The filter of a robot's dust bin hangs under the bin's lid and closes the hatch below it. This part holds the filter layers and must let no dust past. Origin: the filter's centre, at the top of the bin's deck.

- The hatch runs from −26 to +25.5 mm by ±57 mm, with 4 mm corners, in a deck 2 mm thick.
- From below, the layers are a mesh and a foam, both 42.7 by 96.7 mm, 0.5 and 2 mm thick, then a pleated pack of 43.2 by 97.2 by 6.6 mm.
- The lid has four 3 mm studs at ±17 by ±53.5 mm, which reach 2.5 mm below the deck's top.
- Two ribs under the lid cross the pack at y = ±15.5 mm and end 0.2 mm above the deck's top.
- Air flows upward. A clogged filter sees 2.7 kPa.
- Keep within 14 mm below the deck's top.
- The owner removes it by hand, and the lid has no catch of its own.
- Yearly need: 50,000.

Sealing, gripping the studs and keeping the lid shut all ask for something soft, so the whole frame is pressed in EPDM rubber.

Its rim is 51.9 by 114.4 mm and 2 mm thick. The hatch squeezes it by 0.2 mm on each side, which seals the dust chamber and holds the lid by friction. Holes of 2.6 mm grip the 3 mm studs. On plain studs the frame wouldn't stay on the lid when that opens: in EPDM of about 4 MPa the rim presses on the hatch with some 90 N, but the holes press on the four studs with only 30 N, so the lid would come away and leave the frame in the hatch. The lid's designer is therefore asked for a head on each stud, 5 mm across and 1 mm thick, hot-formed from a stud moulded 4.8 mm long. It lies right under the rim and ends 3 mm below the deck's top, 0.7 mm clear of the tray and 1 mm inside the hatch's edge. The soft holes stretch over the heads, so the frame still pulls off by hand, one corner at a time.

Below the rim hangs a tray, 10.5 mm deep in all. Its room of 42.8 by 96.8 mm grips the pleated pack's edge, so that air can't pass round it. It is 9.3 mm deep for 9.1 mm of layers. A clogged pack is lifted with 11 N (2.7 kPa on 43.2 by 97.2 mm), and the lid's ribs stop it after 0.4 mm. The 1.2 mm floor has three windows of 37 by 28 mm, and the bars between them carry the mesh.

The part in FreeCAD (millimetres):

```python
"""Filter frame. Soft: it is pushed onto the lid's studs, and its rim is squeezed into the hatch, which seals it and keeps the lid shut.

Drawn where it sits in the robot: the brief's origin is at (-119, 0, 56.5) here, with the same axes."""

import math
import FreeCAD as App
import Part
from FreeCAD import Vector

THIN = 2.0
DRAFT = 0.6
BIN_SEAM = 44
BIN_DECK = 56.5
FILTER_X = (-142, -96)
FILTER_HALF = 50
HATCH_X, HATCH_HALF, FILTER_STUDS = (-145, -93.5), 57, [(x, y) for x in (-136, -102) for y in (53.5, -53.5)]


def tan(angle):
    return math.tan(math.radians(angle))


def rect(xs, ys, z, radius, grow=0):
    """A wire round the rectangle at z, with rounded corners."""
    x0, x1 = xs[0] - grow, xs[1] + grow
    y0, y1 = ys[0] - grow, ys[1] + grow
    r = radius + grow
    up = Vector(0, 0, 1)
    return Part.Wire([
        Part.makeLine(Vector(x0 + r, y0, z), Vector(x1 - r, y0, z)),
        Part.makeCircle(r, Vector(x1 - r, y0 + r, z), up, 270, 360),
        Part.makeLine(Vector(x1, y0 + r, z), Vector(x1, y1 - r, z)),
        Part.makeCircle(r, Vector(x1 - r, y1 - r, z), up, 0, 90),
        Part.makeLine(Vector(x1 - r, y1, z), Vector(x0 + r, y1, z)),
        Part.makeCircle(r, Vector(x0 + r, y1 - r, z), up, 90, 180),
        Part.makeLine(Vector(x0, y1 - r, z), Vector(x0, y0 + r, z)),
        Part.makeCircle(r, Vector(x0 + r, y0 + r, z), up, 180, 270),
    ])


def about(middle, half):
    return middle - half, middle + half


def prism(wire, height):
    return Part.Face(wire).extrude(Vector(0, 0, height))


def rods(places, d, z0, z1):
    """Round pins or holes of diameter d from z0 to z1."""
    return [Part.makeCylinder(d / 2, z1 - z0, Vector(x, y, z0)) for x, y in places]


def filter_plan(z, grow=0):
    return rect(FILTER_X, about(0, FILTER_HALF), z, 4, grow)


def filter_prism(grow, z0, z1):
    """The filter's plan at z0, widening by the draft up to z1."""
    return Part.makeLoft([filter_plan(z0, grow), filter_plan(z1, grow + (z1 - z0) * tan(DRAFT))], True, True)


def hatch_plan(z, grow=0):
    """The opening over the dust chamber, which the filter shuts."""
    return rect(HATCH_X, about(0, HATCH_HALF), z, 4, grow)


FILTER_Z = BIN_SEAM + THIN

frame = filter_prism(0.25, FILTER_Z, BIN_DECK)
frame = frame.fuse(prism(hatch_plan(BIN_DECK - THIN, 0.2), THIN)).removeSplitter()
frame = frame.cut(filter_prism(-1.6, FILTER_Z + 1.2, BIN_DECK))
for y in (-31, 0, 31):
    frame = frame.cut(prism(rect((FILTER_X[0] + 4.5, FILTER_X[1] - 4.5), about(y, 14), FILTER_Z, 2), 2))
for hole in rods(FILTER_STUDS, 2.6, FILTER_Z, BIN_DECK):  # they stretch over the studs' heads, 5 across, which lie under the rim
    frame = frame.cut(hole)

result = frame.removeSplitter()
Part.show(result)
```
